Grippers and other tools bolt to this part at the end of a desktop robot arm. It turns with the last servo. Datum: servo face z = 0, on the axis.

On the servo side it meets a horn 15 mm across, top at z = 5.7, with four M2 threads on a 10.5 mm circle and a raised centre of 7 × 0.8 mm. The pan heads there are 4 mm wide; a central screw with a 4.7 mm head must also go in from the tool side. A bearing, 25 × 32 × 4 mm, lies at z 15 to 19 in the head's mouth, which ends at z = 19 and is 38.8 mm across. The bearing's inner ring is 28.6 mm outside. At +x the head's mouth has a zero groove 1 mm wide, which a groove on this part must meet.

The tool face is at z = 30.6. It needs four M2.5 threads on a 27 mm circle, and toy-brick peg holes at (±8, ±8): 4.85 mm, collar recess 6.4 × 0.9 mm, free behind 7 mm.

Payload 250 g; 0.8 N m when blocked. 4,000 a year.

Tools are changed often, so the M2.5 threads should be metal. The part is round throughout: I turn it from 6061-T6 bar, drill and tap it on the mill, and anodise it.

A stem 19 mm across stands on the horn. Its 15 mm bore passes the four screw heads, which span 10.5 + 4 = 14.5 mm, and leaves a 2 mm wall. The floor under the heads is 2.5 mm thick.

The journal is 24.99 mm after anodising, a slide fit in the bearing. A film 0.01 mm thick adds about 0.01 mm to the diameter, so I turn it to 24.98 mm. Behind the rim a 27.6 mm collar faces only the inner ring. The 38 mm rim starts 0.4 mm off the head's mouth.

The pegs need room for their beads behind 7 mm. One inside groove, 29.6 mm across and 2 mm wide, gives it to all four, and the taps run out into it too. A blocked tool loads each thread with 0.8 / (4 × 0.0135) = 15 N. A small groove in the rim marks zero.

The part in OpenSCAD (millimetres):

```openscad
// Tool flange.

$fn = 96;

FLANGE_L = 43.6;
JOINT_GAP = 0.4;
MARK_W = 1;  // zero grooves
MARK_L = 4;
MARK_DEEP = 0.4;
HEAD_TOP_MOUTH = 32;
STACK = 19;
FLANGE_PLAY = 0.01;
JOURNAL_LEAD = 0.7;
COLLAR_PLAY = 0.1;  // the centre screw doesn't preload the bearing; a push on the tool closes this gap
HORN_Z = 1.7;
HORN_T = 4;
PILOT_H = 0.8;
EDGE = 0.3;
RING_Z = HORN_Z + HORN_T;
RING_T = 2.5;
DISC_Z = 14.5;
COLLAR_W = 1.3;

// bearing 6705
SMALL_PILOT = 7;
SMALL_HORN_PCD = 10.5;
SMALL_JOURNAL = 25;

CENTRE_SCREW_HEAD = 4.7;  // it clamps the horn's web on the shaft's end
CLEARANCE = 2.4;  // for the horn's M2 screws
PEG_D = 4.85;  // construction-toy pegs on their 8 mm grid; a peg's bead snaps out behind that depth
PEG_GRID = 8;
PEG_DEEP = 7;
PEG_SINK = 6.4;  // for a peg's collar
PEG_SINK_DEEP = 0.9;
FLANGE_D = 38;
FLANGE_EDGE = 1.5;
FLANGE_BORE = 15;
FLANGE_STEM = 19;
RELIEF_D = 29.6;  // a groove behind the flange's face: room for the pegs' beads and the taps
RELIEF_W = 2;
FLANGE_TOP = STACK + FLANGE_L - HEAD_TOP_MOUTH;
FLANGE_PEGS = [for (x = [-1, 1], y = [-1, 1]) [x * PEG_GRID, y * PEG_GRID]];
TOOL_PCD = 27;  // four M2.5
TOOL_THREAD = 2.5;
CENTRE = [[0, 0]];
EPS = 0.01;

function around(pcd, count = 4) =
    [for (k = [0 : count - 1]) pcd / 2 * [cos(360 * k / count), sin(360 * k / count)]];

// Holes along z, d across.
module rounds(places, d, bottom, top) {
    for (p = places)
        translate([p[0], p[1], bottom])
            cylinder(d = d, h = top - bottom);
}

module zero_groove(r, bottom, top) {
    translate([r - MARK_DEEP, -MARK_W / 2, bottom])
        cube([2 * MARK_DEEP, MARK_W, top - bottom]);
}

// It passes the centre screw's head.
centre_hole = CENTRE_SCREW_HEAD + 0.4;

stem = FLANGE_STEM / 2;
journal = (SMALL_JOURNAL - FLANGE_PLAY) / 2;
rim = FLANGE_D / 2;
under = STACK + COLLAR_PLAY;
back = STACK + JOINT_GAP;

// The flange's outside as [radius, z], from the horn's end to the tool face.
flange_profile = [
    [stem - EDGE, RING_Z],
    [stem, RING_Z + EDGE],
    [stem, DISC_Z],
    [journal - 0.4, DISC_Z],
    [journal, DISC_Z + JOURNAL_LEAD],
    [journal, under],
    [journal + COLLAR_W, under],
    [journal + COLLAR_W, back],
    [rim - EDGE, back],
    [rim, back + EDGE],
    [rim, FLANGE_TOP - FLANGE_EDGE],
    [rim - FLANGE_EDGE, FLANGE_TOP]
];

bore = FLANGE_BORE / 2;
floor_z = RING_Z + RING_T;
behind = FLANGE_TOP - PEG_DEEP;

difference() {
    rotate_extrude()
        polygon(concat(
            [[0, RING_Z]],
            flange_profile,
            [[bore + EDGE, FLANGE_TOP], [bore, FLANGE_TOP - EDGE], [bore, floor_z], [0, floor_z]]
        ));

    rounds(CENTRE, RELIEF_D, behind - RELIEF_W, behind);
    rounds(CENTRE, SMALL_PILOT + 0.1, RING_Z - EPS, RING_Z + PILOT_H + 0.1);
    rounds(CENTRE, centre_hole, RING_Z - EPS, floor_z + EPS);
    rounds(around(SMALL_HORN_PCD), CLEARANCE, RING_Z - EPS, floor_z + EPS);
    rounds(FLANGE_PEGS, PEG_D, behind - EPS, FLANGE_TOP + EPS);
    rounds(FLANGE_PEGS, PEG_SINK, FLANGE_TOP - PEG_SINK_DEEP, FLANGE_TOP + EPS);
    rounds(around(TOOL_PCD), TOOL_THREAD, behind - EPS, FLANGE_TOP + EPS);
    zero_groove(rim, STACK, STACK + JOINT_GAP + MARK_L);
}
```
